- Fixes a slim bearing in the front of an arm's wrist; the gripper turns in that bearing at up to 180°/s.
- Measured forward from the bearing's rear face:
  - bearing 50 × 61 × 5 mm, its outer ring resting against the end of the wrist housing, which is just under 61 mm across over its last 2 mm;
  - housing thread M62 × 0.75, from −7 to −2;
  - turning flange 66 mm across, from 9.5 on, with a 54 mm skirt behind it.
- Must also house a 54 × 59 × 3 mm lip seal that runs on the skirt.
- The load and gripper tilt the bearing with about 18 N·m.
- Wet, gritty surroundings.
- Must be tightened from outside, and removable.
- Yearly need: 20.

Only 16.5 mm of length is free for thread, bearing and seal, so every wall is thin. That decides the material: 7075, turned and anodised. Outside a 62 mm thread, a 66 mm ring has just 2 mm of wall.

The outside is 66 mm, flush with the turning flange, so nothing catches at the joint. The front stops 0.3 mm short of that flange.

Inside, 3.8 mm of fine thread leads to the bearing seat. Tilting pulls one side with about 18 / 0.055 = 0.33 kN, which so short a thread carries easily. A 1.2 mm lip clamps the outer ring and, on its other side, backs the seal. One lip for both jobs saves the length of a second shoulder.

The two hook spanner holes are 2.5 mm across and only 1.5 mm deep. They sit at the lip's front edge and leave about 2 mm beneath them.

The thread goes together with a low-strength sealing threadlocker, so that the nut can be undone: on so wide a thread, a medium one would hold harder than the small spanner holes can bear. Nothing else keeps the nut from working loose, or water from creeping in along the thread.

The part in build123d (millimetres):

```python
"""Wrist roll nut. Screws onto the wrist housing, M62 x 0.75, clamps the bearing's outer ring and carries the seal.
Z runs forward from the wrist's pitch axis; the bearing's rear face lies at z = 47.5."""

from math import hypot
from build123d import *

RING_FIT = 0.03
BLOCK_COLLAR = 40.5
OUTPUT_BACK = 57
HUB_ROOM = 57.6
HAND_BEARING, HAND_BEARING_AT, HAND_SEAL, HAND_THREAD, HAND_HOOK = (50, 61, 5), 47.5, (54, 59, 3), (62, 0.75), (2.5, 1.5)  # slim crossed roller bearing
PALM_R = 33
DOWN = (Align.CENTER, Align.CENTER, Align.MAX)
CUT = Mode.SUBTRACT


def chamfered(profile):
    """The corners of a profile; a third number breaks that corner by so much."""
    points = []
    for before, corner, after in zip(profile[-1:] + profile, profile, profile[1:] + profile[:1]):
        if len(corner) == 2:
            points.append(corner)
            continue
        for other in (before, after):
            share = corner[2] / hypot(other[0] - corner[0], other[1] - corner[1])
            points.append((corner[0] + (other[0] - corner[0]) * share, corner[1] + (other[1] - corner[1]) * share))
    return points


def turned(profile, mode=Mode.ADD):
    """Revolves a profile of (radius, height) about Z."""
    with BuildSketch(Plane.XZ) as section:
        Polygon(*chamfered(profile), align=None)
    revolve(section.sketch, Axis.Z, mode=mode)


def holes(plane, points, d, depth, lead=0):
    with Locations(plane), Locations(*points):
        Cylinder(d / 2, depth, align=DOWN, mode=CUT)
        if lead:
            Cone(d / 2 - lead, d / 2 + lead, 2 * lead, align=DOWN, mode=CUT)


END_PLAY = 0.3
HAND_RING_R = (HAND_BEARING[1] - RING_FIT / 2) / 2
HAND_BEARING_FRONT = HAND_BEARING_AT + HAND_BEARING[2]
BLOCK_NOSE = HAND_BEARING_AT - 2
HAND_NUT_FRONT = OUTPUT_BACK - END_PLAY
HAND_NUT_BACK, HAND_THREAD_END, HAND_SEAL_AT = BLOCK_COLLAR + 0.2, BLOCK_NOSE - 1, HAND_NUT_FRONT - HAND_SEAL[2]
HAND_NUT = [
    (HAND_THREAD[0] / 2, HAND_NUT_BACK, 0.3), (PALM_R, HAND_NUT_BACK, 0.3), (PALM_R, HAND_NUT_FRONT, 0.3), (HAND_SEAL[1] / 2, HAND_NUT_FRONT, 0.3), (HAND_SEAL[1] / 2, HAND_SEAL_AT), (HUB_ROOM / 2, HAND_SEAL_AT), (HUB_ROOM / 2, HAND_BEARING_FRONT),
    (HAND_RING_R, HAND_BEARING_FRONT), (HAND_RING_R, HAND_THREAD_END + 1.5, 0.3), (HAND_THREAD[0] / 2 + 0.2, HAND_THREAD_END + 1.5), (HAND_THREAD[0] / 2 + 0.2, HAND_THREAD_END), (HAND_THREAD[0] / 2, HAND_THREAD_END),
]
HAND_HOOK_PLANES = [Plane((way * PALM_R, 0, HAND_SEAL_AT), x_dir=(0, 0, 1), z_dir=(way, 0, 0)) for way in (1, -1)]

with BuildPart() as part:
    turned(HAND_NUT)
    for plane in HAND_HOOK_PLANES:
        holes(plane, [(0, 0)], *HAND_HOOK)

result = part.part
```
